Anyone must be able to stop a garden robot by hitting this button with a flat hand, on its middle or any edge. It moves in a 40.4 x 102.4 mm opening of a bezel 2.4 mm thick, whose underside lies 12.6 mm above the panel, with a hollow 48 mm wide beneath. On the long centre line, measured from the middle, stand two springs at ±20 mm (bore 6.6 mm, free length 38 mm, 0.42 N/mm) and two switches at ±38 mm, whose plungers reach 13.2 mm above the panel and open after 0.8 mm of a 3.2 mm stroke. The button may sink 3 mm; it lives in sun and rain, and 30,000 are needed a year.

The risk is a push on one end that tilts the button without opening a switch. So it isn't guided tightly: it floats, and lands only on a foot at each end, in line with the switches. If one end sinks 3 mm while the other hangs on the bezel, the peg over the near switch sinks about 2.6 mm. Less its gap of 0.3 mm, that is 2.3 mm, against the 0.8 mm needed.

A flange along each long side holds the button under the bezel. The roof lies 28.6 mm above the panel inside, so the two springs push with 2 x 0.42 x 9.4 = 8 N at rest and about 10 N at the bottom. Small pegs centre them.

The cap is 102 x 40 mm and stands 16 mm proud of the bezel, easy to find and hit. It is moulded in ASA with 2.4 mm walls, because ASA keeps its strength and its red colour in sunlight.

The model, in build123d:

```python
"""Stop button. It floats in the bezel, and lands only on two feet in line with the switches: however it rocks, a switch has opened by then.
The panel lies at z = 200 and the button's middle at x = 30, y = 0; its long side runs along y, and its front faces -x."""

import math
from build123d import *

DRAFT = 1.5
PIN_DRAFT = 0.5
PANEL_Z = 200
STOP_X, STOP_L, STOP_W, STOP_TOP_Z, STOP_BEVEL, STOP_TRAVEL, STOP_WALL = 30, 40, 102, 231, 4, 3, 2.4
BEZEL_TOP_Z = 215
STOP_SPRING_Y = 20
SWITCH_Y = 38
SWITCH_H = 10
SWITCH_PIN_H = 3.2
SWITCH_GAP = 0.3
STOP_FOOT_W = 8


def slope(degrees):
    return math.tan(math.radians(degrees))


def pair(x, y):
    return [(x, -y), (x, y)]


def oblong(x0, x1, y0, y1, r=0):
    return [(x0, y0, r), (x1, y0, r), (x1, y1, r), (x0, y1, r)]


def outline(corners, inset=0.0, z=0.0):
    """A closed line through corners (x, y, radius), moved inward by inset."""
    points = [Vector(c[0], c[1], z) for c in corners]
    sense = math.copysign(1, sum(a.cross(b).Z for a, b in zip(points, points[1:] + points[:1])))
    edges, ends = [], []
    for k, p in enumerate(points):
        before, after = (p - points[k - 1]).normalized(), (points[(k + 1) % len(points)] - p).normalized()
        n0, n1 = (Vector(-d.Y, d.X) * sense for d in (before, after))
        p, turn = p + (n0 + n1) * (inset / (1 + n0.dot(n1))), math.atan2(before.cross(after).Z, before.dot(after))
        r = max(corners[k][2] - inset * math.copysign(1, turn * sense), 0.3) if len(corners[k]) > 2 and corners[k][2] else 0
        reach = r * math.tan(abs(turn) / 2)
        ends.append((p - before * reach, before, p + after * reach))
    for k, (start, way, end) in enumerate(ends):
        edges.append(Edge.make_line(ends[k - 1][2], start))
        if (end - start).length:
            edges.append(Edge.make_tangent_arc(start, way, end))
    return Wire(edges)


def prism(corners, z0, z1, inset=0.0, draft=DRAFT, at=Plane.XY):
    """The outline at z0, drawn to z1 and narrowing on the way by the draft."""
    if not draft:
        return at * Solid.extrude(Face(outline(corners, inset, z0)), (0, 0, z1 - z0))
    return at * Solid.make_loft([outline(corners, inset, z0), outline(corners, inset + abs(z1 - z0) * slope(draft), z1)], True)


def turned(profile, centre=(0, 0), at=Plane.XY):
    """A round body from its half section (r, z, radius)."""
    section = Face(outline(profile)).rotate(Axis.X, 90)
    return at * (Pos(*centre) * Solid.revolve(section, 360, Axis.Z))


def peg(d, z0, z1, centre=(0, 0), draft=PIN_DRAFT, at=Plane.XY):
    """A boss or a core pin, d across at z0 and narrowing toward z1."""
    return turned([(0, z0), (d / 2, z0), (d / 2 - abs(z1 - z0) * slope(draft), z1), (0, z1)], centre, at)


def sides(*shapes):
    """Each shape and its mirror image on the other side."""
    return [s for shape in shapes for s in (shape, shape.mirror(Plane.XZ))]


def stop_plan():
    return oblong(STOP_X - STOP_L / 2, STOP_X + STOP_L / 2, -STOP_W / 2, STOP_W / 2, 5)


STOP_FLANGE_Z = BEZEL_TOP_Z - 2 * STOP_WALL


def stop_body(depth):
    """The button's cap, bevelled all round and more deeply along its front and its ends."""
    plan, top = stop_plan(), STOP_TOP_Z - depth
    body = Solid.make_loft([outline(plan, depth, PANEL_Z if depth else STOP_FLANGE_Z), outline(plan, depth + 0.4, top - STOP_BEVEL + depth / 2), outline(plan, depth / 2 + STOP_BEVEL, top)], True)
    x, y, low = STOP_X - STOP_L / 2 + depth, STOP_W / 2 - depth, top - 9 + depth / 2
    front = Solid.make_loft([outline(oblong(x - 4, x, -30 - depth, 30 + depth), 0, low), outline(oblong(x - 4, x + 9, -34 - depth, 34 + depth), 0, top + 1)], True)
    end = Solid.make_loft([outline(oblong(STOP_X - 10 - depth, STOP_X + 10 + depth, y, y + 4), 0, low), outline(oblong(STOP_X - 12 - depth, STOP_X + 12 + depth, y - 8, y + 4), 0, top + 1)], True)
    return body.cut(front, *sides(end))


outside, room, roof = stop_body(0), stop_body(STOP_WALL), STOP_TOP_Z - STOP_WALL
with BuildPart() as button:
    add(outside)
    add(prism(oblong(STOP_X - STOP_L / 2 - 2.4, STOP_X + STOP_L / 2 + 2.4, -STOP_W / 2 + 6, STOP_W / 2 - 6, 2), STOP_FLANGE_Z, STOP_FLANGE_Z + STOP_WALL))
    add(sides(prism(oblong(STOP_X - STOP_FOOT_W / 2, STOP_X + STOP_FOOT_W / 2, STOP_W / 2 - STOP_WALL - 1, STOP_W / 2), STOP_FLANGE_Z, PANEL_Z + STOP_TRAVEL, 0, 1)))
    add(room, mode=Mode.SUBTRACT)
    add([peg(4.4, roof + 1, roof - 8, at, 2) for at in pair(STOP_X, STOP_SPRING_Y)])
    add([peg(4.4, roof + 1, PANEL_Z + SWITCH_H + SWITCH_PIN_H + SWITCH_GAP, at, 1) for at in pair(STOP_X, SWITCH_Y)])

result = button.part
```
